This housing joins a robot's elbow joint to its rolling forearm. Datum: elbow axis along y; roll axis along x at y = -4, z = 0; the forearm leaves toward -x.

- Elbow axle: 50 mm flange at y = 46, spigot 19.8 × 2, four M3 on a 38 mm circle at 45°; peak 3.8 N m.
- Flat plates close top and bottom at z = ±21.5, with M3 screws at (-17, 41.5) and (23.5, 41.5); the lower also at (23.5, 17.5).
- A bearing block is lowered in from above. It fills x = -22 to 1, its side sloping from y = -23.4 to -18.7, with M3 threads in that side at x = -17.6, z = ±17.5. A leg of it, x = -22 to -13.1, reaches y = 37.8.
- Worm wheel on the roll axis: radius 10.8, x = 8.5 to 15.5.
- An upright worm at (12, 11) has a set screw at z = 15, turned from the +x side.
- Cables pass from axle to forearm.
- Two needed yearly.

The bearing block and plates do the precise work, so the shell can be a plain print: PETG, standing, with both ends open for the plates. At two a year a casting would cost a pattern for nothing.

The wall at the elbow axle is 8 mm thick. It takes the spigot and four M3 inserts, each loaded by 3.8 / (4 × 0.019) = 50 N at the peak. The other walls are 2.5 mm. One follows the slope of the bearing block, which is screwed flat against it, and still clears the worm wheel by 0.8 mm, least where the wall begins to round the rear corner.

The front is left open, because the block's own face closes it and the forearm's shaft comes out there. A small upright rib stops the block's leg from shifting back. A boss 9 mm high takes the lower plate's extra screw, and a 5 mm hole in the rear wall lets a key reach the worm's set screw.

The part in CadQuery (millimetres):

```python
"""Elbow shell."""

import math
import cadquery as cq

ARM_FACE = 52
ROLL_Y = -4
CLEAR = {1.6: 1.8, 2: 2.4, 2.5: 2.9, 3: 3.4, 4: 4.5, 5: 5.5}
INSERT_HOLE = 5.5
FLANGE_Z = (-6, -1)
FLANGE_PCD = 38
PILOT_D = 20
BEND_R = ARM_FACE + FLANGE_Z[0]
ELBOW_PLAN = [(-22, -26), (20, -17.4), (28.5, 3), (28.5, BEND_R), (-22, BEND_R)]
ELBOW_FRONT = ELBOW_PLAN[0][0]
ELBOW_HALF = 21.5
ELBOW_WALL = 2.5
ELBOW_THICK = 38
PLATE_SCREWS = [(-16, -12.5), (-17, 41.5), (23.5, 41.5)]
SIDE_SCREW = (-17, 17.5)
FLOOR_SCREWS, FLOOR_BOSS_H = [(-3.4, 6), (23.5, 17.5)], 9  # one on each side of the worm's foot, into block and shell
MODULE = 0.8
WHEEL_TEETH = 25
WORM_D = 10
WORM_Y = ROLL_Y + (WORM_D + MODULE * WHEEL_TEETH) / 2
WORM_SCREW_Z = 15
INSERT_D = 3 + 1


def polar(r, angle, about=(0, 0)):
    return about[0] + r * math.cos(math.radians(angle)), about[1] + r * math.sin(math.radians(angle))


SIDE_ANGLE = math.degrees(math.atan2(ELBOW_PLAN[1][1] - ELBOW_PLAN[0][1], ELBOW_PLAN[1][0] - ELBOW_PLAN[0][0]))

BASE = cq.Workplane("XY", origin=(0, 0, -ELBOW_HALF))
TOP = cq.Workplane("XY", origin=(0, 0, ELBOW_HALF))
FLANGE = cq.Workplane("ZX", origin=(0, BEND_R, 0))
SIDE = cq.Workplane(
    cq.Plane(
        origin=(*polar(SIDE_SCREW[0] - ELBOW_FRONT, SIDE_ANGLE, ELBOW_PLAN[0]), 0),
        xDir=(0, 0, 1),
        normal=(*polar(1, SIDE_ANGLE - 90), 0),
    )
)


def round_corner(body, corner, radius):
    nearest = cq.selectors.NearestToPointSelector((*ELBOW_PLAN[corner], 0))
    return body.edges("|Z").edges(nearest).fillet(radius)


def elbow_block(grow=0):
    plan = cq.Workplane("XY", origin=(0, 0, -ELBOW_HALF)).polyline(ELBOW_PLAN).close()
    if grow:
        plan = plan.offset2D(grow, "intersection")
    body = plan.extrude(2 * ELBOW_HALF)
    for corner, radius in [(1, 10), (2, 14), (3, 3)]:
        body = round_corner(body, corner, radius + grow)
    return body


inner = polar(ELBOW_WALL, SIDE_ANGLE + 90, ELBOW_PLAN[0])
front_opening = (
    cq.Workplane("XY", origin=(0, 0, -ELBOW_HALF))
    .polyline([polar(-2, SIDE_ANGLE, inner), polar(10, SIDE_ANGLE, inner), (-10, ELBOW_THICK), (-25, ELBOW_THICK)])
    .close()
    .extrude(2 * ELBOW_HALF)
)
flange_wall = (
    cq.Workplane("XY")
    .box(80, 20, 2 * ELBOW_HALF + 2, centered=(True, False, True))
    .translate((0, ELBOW_THICK, 0))
)
room = elbow_block(-ELBOW_WALL).union(front_opening).cut(flange_wall)

# stop for the bearing block
stop = (
    cq.Workplane("XY")
    .box(2.5, 3, 2 * ELBOW_HALF, centered=False)
    .translate((-13, ELBOW_THICK - 3, -ELBOW_HALF))
)
floor_boss = (
    cq.Workplane("XY", origin=(0, 0, -ELBOW_HALF))
    .pushPoints(FLOOR_SCREWS[1:])
    .circle(8 / 2)
    .extrude(FLOOR_BOSS_H)
)

shell = round_corner(elbow_block(), 0, 1).cut(room).union(stop).union(floor_boss)

shell = (
    shell.copyWorkplane(FLANGE)
    .hole(PILOT_D, BEND_R - ELBOW_THICK)
    .faces(">Y")
    .edges("%CIRCLE")
    .chamfer(0.5)
)
shell = (
    shell.copyWorkplane(FLANGE)
    .polarArray(FLANGE_PCD / 2, 45, 360, 4)
    .hole(INSERT_D, INSERT_HOLE)
)
shell = shell.copyWorkplane(TOP).pushPoints(PLATE_SCREWS[1:]).hole(INSERT_D, INSERT_HOLE)
shell = (
    shell.copyWorkplane(BASE)
    .pushPoints(PLATE_SCREWS[1:] + FLOOR_SCREWS[1:])
    .circle(INSERT_D / 2)
    .cutBlind(INSERT_HOLE)
)
shell = (
    shell.copyWorkplane(SIDE)
    .pushPoints([(-SIDE_SCREW[1], 0), (SIDE_SCREW[1], 0)])
    .hole(CLEAR[3], ELBOW_WALL)
)
# key hole for the worm's set screw
shell = shell.copyWorkplane(cq.Workplane("YZ", origin=(ELBOW_PLAN[2][0], WORM_Y, WORM_SCREW_Z))).hole(5, 5)

result = shell
```
